A 4.8 mm steel winch cable bends over this roller and turns it at up to 50 rpm, pressing with 6.9 kN anywhere within 28 mm of its middle. A nylon bush is pressed into each end: its shank is 25 mm long and 14.6 mm across at the flange, narrowing by half a degree per side, with a 0.4 mm radius under a flange 19.05 mm across and 2.5 mm thick. Roller and bushes sit between plates 82 mm apart and need 1.2 mm of end play. A parallel twin lies 33 mm away, axis to axis, and at least 12 mm must stay open between the two. A 19.05 mm roller crosses at right angles with its axis 21.5 mm away, and the cable must not fit between them. The guide works in mud, water and road salt, and must weigh little. With two in each guide, 100,000 are made a year.

A tube has half the weight of solid bar and three quarters of its bending strength. Stock 19.05 × 2.7 mm S355 tube leaves 13.95 mm to the twin and 2.45 mm to the crossing roller, about half the cable's thickness. With the load in the middle, bending is 6,900 × 50.8 / 4 / 500 mm³ = 175 MPa, half of yield.

The length is 82 − 2 × 2.5 − 1.2 = 75.8 mm. The tube is sawn and faced, then each end is bored, because the raw 13.65 mm bore is too small for the bush and too uneven for a press fit. The seat is 14.5 mm at the mouth, for 0.1 mm of interference, and follows the bush's half-degree taper. It is 26 mm deep, so the flange seats before the shank bottoms. A 0.5 mm lead-in guides the bush and clears the radius under its flange. The outer edges have 0.3 mm chamfers. Polishing and chrome plating finish it against rust and rubbing.

The model, in FreeCAD:

```python
"""Long roller."""

import FreeCAD as App
import Part
from FreeCAD import Vector
from math import radians, tan

SPAN = 82  # between the walls
TUBE_D = 19.05  # 3/4 in drawn tube
TUBE_WALL = 2.7
TUBE_EDGE = 0.3
SEAT_D = 14.5  # at the mouth; it follows the draft of the bush
SEAT_DEEP = 26
SEAT_LEAD = 0.5
BUSH_FLANGE = 2.5
DRAFT = 0.5  # degrees
END_PLAY = 1.2  # of a roller in the bare frame
LONG_TUBE = SPAN - 2 * BUSH_FLANGE - END_PLAY
TUBE_BORE = TUBE_D - 2 * TUBE_WALL
TAPER = tan(radians(DRAFT))
length = LONG_TUBE

seat = SEAT_D / 2
seat_cut = Part.makeCone(
    seat - SEAT_DEEP * TAPER,
    seat - SEAT_LEAD * TAPER,
    SEAT_DEEP - SEAT_LEAD,
    Vector(0, 0, length / 2 - SEAT_DEEP),
).fuse(
    Part.makeCone(
        seat - SEAT_LEAD * TAPER,
        seat + SEAT_LEAD,
        SEAT_LEAD,
        Vector(0, 0, length / 2 - SEAT_LEAD),
    )
)

half = Part.makeCylinder(TUBE_D / 2, length / 2)
rim = [e for e in half.Edges if e.BoundBox.ZMin > length / 4]
half = half.makeChamfer(TUBE_EDGE, rim)

roller = half.fuse(half.mirror(Vector(0, 0, 0), Vector(0, 0, 1)))
roller = roller.cut(Part.makeCylinder(TUBE_BORE / 2, length, Vector(0, 0, -length / 2)))
roller = roller.cut(seat_cut)
roller = roller.cut(seat_cut.mirror(Vector(0, 0, 0), Vector(0, 0, 1)))

result = roller
Part.show(result)
```
